The right ear of a toy puppy hangs from the side of a head and should flap by about 16° as the head nods. It hinges on a 3 mm steel pin that runs fore and aft across a 14.9 mm gap between two bosses in the head. The head's wall has a window there, 18 mm high and 22 mm long. Inside the head a fixed ramp, sloping fore and aft, passes over a point about 22 mm from the pin; as the head nods, the ramp moves along and its underside rises or falls over that point. There is no spring. Small children will lift the ear, chew it and pull along it with up to 90 N for ten seconds. It should look soft and hang naturally. 100,000 a year, in brown.

With no spring, the ear's own weight has to keep its lever up against the ramp. So it is a long spoon, about 68 × 40 mm, that hangs outside the pin, while the lever reaches inward through the window.

Two lugs stand on its root, about 11 mm apart, and together fill the gap between the bosses with 0.3 mm of play. They keep the ear from twisting on the pin. The front one runs on as the lever and ends in a rounded tip of 2 mm radius. The tip is round across the ramp's slope, not along it, so it slides on its rear edge. The ear's 8 g, hanging about 25 mm outside the pin, press that edge on with only about 0.1 N, too little to dig in as long as nobody pulls the ear. The lugs' 3.2 mm bores turn freely on the pin.

A pull of 90 N puts 45 N on each lug, 8 mm from its root: 45 × 8/64 = 6 MPa in ABS, well under its yield of 42. But the pull runs about 13 mm outside the pin, so it also drives the lever up into the ramp, with as much as 90 × 13/22 = 53 N if the ramp stands firm. The slope turns part of that sideways, across a lever only about 3 mm thick, and the 6 MPa leave this out. The ramp has to give until the ear rests on the head; whether the lever and its edge come through that is still to be tried at 90 N.

The spoon is about 2.9 mm thick with a rolled, waving rim. That looks soft and leaves no sharp edge. Lugs and lever taper so that they leave the mould; the bores need a side core.

CAD program (build123d, mm):

```python
"""Ear right. x runs down the ear, y forward along the pin from the front boss's face, and z outward from the head."""

import math
from functools import cache
from build123d import *

UP, DOWN, AHEAD, BACK, LEFT, RIGHT = (Vector(v) for v in ((0, 0, 1), (0, 0, -1), (1, 0, 0), (-1, 0, 0), (0, 1, 0), (0, -1, 0)))
DRAFT = 0.7
LEAST_DRAFT = 0.55
SKIRT, SKIN_DRAFT, SKIN_FIT = 3, 0.04, 0.05  # a sculpted skin runs on past its parting, and leans in from it
EAR = ((-9, -8, 2.7), (-5, -18, 2.7), (10, -21.5, 2.7), (30, -23, 2.7), (47, -24, 2.7), (57.5, -16, 2.7), (56.5, 0, 2.7), (48, 14.5, 2.7), (33, 14, 2.7), (14, 4.5, 2.7), (-4, 0, 2.7))
EAR_FORM = ((28, -7), 5.8, ((6, -17, 16, 9, 2.5), (17, -9, 7, 14, 1.8), (33, -9, 8, 14, -1.6)))
EAR_RIM = ((-12, 6.6, 0.12), (8, 11.2, 0.22), (26, 10.6, 0.14), (44, 11.3, 0.1), (62, 15, 0.08))  # x, height and twist of the rim
EAR_WALL = 2.9
EAR_BLADE, EAR_BLADE_X, EAR_LUG_X, EAR_TIP, EAR_TIP_R = 3.5, -1.9, -13, (-14, -16.5), 2
EAR_PIN = (3, 28)


def turned(at, way, *profile):
    """A round body on the line from at along way, through (diameter, distance) pairs."""
    points = [(0, 0, profile[0][1]), *((d / 2, 0, z) for d, z in profile), (0, 0, profile[-1][1])]
    return Plane(at, z_dir=way) * Solid.revolve(Face(Wire.make_polygon(points)), 360, Axis.Z)


def rod(at, way, d, length):
    return turned(at, way, (d, 0), (d, length))


def side(y):
    """A sketch plane across the pin; it faces RIGHT, which is -y and so backward here."""
    return Plane.XZ.offset(-y)


def tapered(plane, corners, length, radius=0, draft=DRAFT):
    """A drafted prism on a plane."""
    outline = Wire.make_polygon(corners)
    face = Face(outline.fillet_2d(radius, outline.vertices()) if radius else outline)
    face = face if face.normal_at().Z > 0 else -face
    return plane * Solid.extrude_taper(face, (0, 0, length), draft)


def oblong(x0, x1, y0, y1):
    return (x0, y0), (x1, y0), (x1, y1), (x0, y1)


@cache
def smooth_loop(points, count):
    curve = Edge.make_spline(points, periodic=True)
    return [curve.position_at(k / count) for k in range(count)]


def grown(loop, by):
    """A flat anticlockwise loop, moved outward."""
    return [Vector(p.X, p.Y) + (loop[(j + 1) % len(loop)] - loop[j - 1]).cross(UP).normalized() * by for j, p in enumerate(loop)]


def swelling(p, x, y, reach_x, reach_y, rise, lip=0, smile=0):
    """A soft bump. With lip it falls off sharply below, along a line that curls up by smile."""
    across, along = (p.X - x) / reach_x, p.Y - y - smile * ((p.X - x) / reach_x) ** 2
    fall = across ** 4 + (along / reach_y if along > 0 else (along / lip) ** 2) ** 2 if lip else across ** 2 + (along / reach_y) ** 2
    return rise * math.exp(-fall)


@cache
def contours(outline, crown, height, swells=(), count=96, steps=28, skirt=SKIRT):
    """Contour lines of a half shell, from under its outline up to its crown. Fullness 2 is an ellipse, 4 nearly square."""
    centre, loop, span = Vector(crown), smooth_loop(outline, count), count // 10
    rim = [Vector(p.X, p.Y) - centre for p in loop]
    eased = [sum((rim[(j + k) % count] for k in range(-span, span + 1)), Vector()) / (2 * span + 1) for j in range(count)]
    rise = lambda p: height + sum(swelling(p, *swell) for swell in swells)
    rings = [[centre + p + (p.normalized() * SKIN_DRAFT + DOWN) * skirt * k / 4 for p in rim] for k in (4, 3, 2, 1)]
    for k in range(steps):
        c, s, ring = math.cos(k / steps * math.pi / 2), math.sin(k / steps * math.pi / 2), []
        for p, q, point in zip(rim, eased, loop):
            full = point.Z or 2.5
            r, h = (x / (c ** full + s ** full) ** (1 / full) for x in (c, s))
            spot = centre + (p * r + q * (1 - r)) * r * (1 - SKIN_DRAFT * height * h / p.length)
            ring.append(spot + UP * h * rise(spot))
        rings.append(ring)
    return rings + [[centre + UP * rise(centre)] * count]


def skin(rings):
    """A solid with a smooth skin through its contours."""
    face = Face.make_surface_from_array_of_points([ring + ring[:1] for ring in rings], SKIN_FIT, min_deg=3)
    return Solid(Shell([face, *(Face(Wire([rim])) for rim in face.edges() if rim.is_closed and rim.length > 1)]))


def ear_rim(x, y):
    """The height of the ear's rim, which waves along it and twists forward at the root."""
    weights = [math.prod((x - other[0]) / (row[0] - other[0]) for other in EAR_RIM if other is not row) for row in EAR_RIM]
    return sum(w * (height + twist * (y - EAR[0][1])) for w, (_, height, twist) in zip(weights, EAR_RIM))


def blade_slab(x=EAR_BLADE_X):
    half = EAR_BLADE / 2 + 0.11
    return tapered(Plane.XY.offset(16).reverse(), oblong(-30, 30, -x - half, half - x), 37, draft=LEAST_DRAFT)


@cache
def ear():
    """A spoon with a rolled rim. It hinges on two lugs; the front one, the blade, is also its lever."""
    outer = [[p + UP * ear_rim(p.X, p.Y) for p in ring] for ring in contours(EAR, *EAR_FORM)]
    rim = smooth_loop(EAR, 96)
    roll = [[p + UP * (ear_rim(p.X, p.Y) - drop) for p in grown(rim, -inset)] for inset, drop in ((1.7 - 1.7 * math.cos(k * math.pi / 8), 1.7 * math.sin(k * math.pi / 8)) for k in range(1, 8))]
    hollow = contours(tuple((p.X, p.Y, 2.4) for p in grown(rim, -3.4)[::3]), EAR_FORM[0], EAR_FORM[1] - EAR_WALL, EAR_FORM[2])
    inner = [[p + UP * ear_rim(p.X, p.Y) for p in ring] for ring in hollow]
    a, b, c = inner[-2][::32]
    ejector_flat = [p.project_to_plane(Plane(a, z_dir=(b - a).cross(c - a))) for p in inner[-2]]
    spoon = skin([ejector_flat, *inner[-3:3:-1], *roll[::-1], *outer[4:]])
    tip_x, tip_z = EAR_TIP
    with BuildPart() as blade:
        with BuildSketch(side(EAR_BLADE_X)):
            Polygon((-8.5, 9.6), (-9.9, tip_z + 4.5), (-11, tip_z + 2), (tip_x, tip_z + 1), (tip_x, tip_z - EAR_TIP_R), (-4, tip_z + 0.5), (3.6, -2), (4, 15.2), (0, 14.2), (-3, 12.7), align=None)
            with Locations(EAR_TIP):
                Circle(EAR_TIP_R)
        extrude(amount=5, both=True)
        add(blade_slab(), mode=Mode.INTERSECT)
    with BuildPart() as lug:
        with BuildSketch(side(EAR_LUG_X)):
            Polygon((-6.6, 8), (-3.6, -2), (-1.8, -3.7), (1.8, -3.7), (3.6, -2), (4, 14.9), (-2, 12.6), (-5, 10.7), align=None)
        extrude(amount=5, both=True)
        add(blade_slab(EAR_LUG_X), mode=Mode.INTERSECT)
    with BuildPart() as piece:
        add(spoon)
        add([blade.part, lug.part])
        add([rod((0, x + 3, 0), RIGHT, EAR_PIN[0] + 0.2, 6) for x in (EAR_BLADE_X, EAR_LUG_X)], mode=Mode.SUBTRACT)
    return piece.part


result = ear()
```
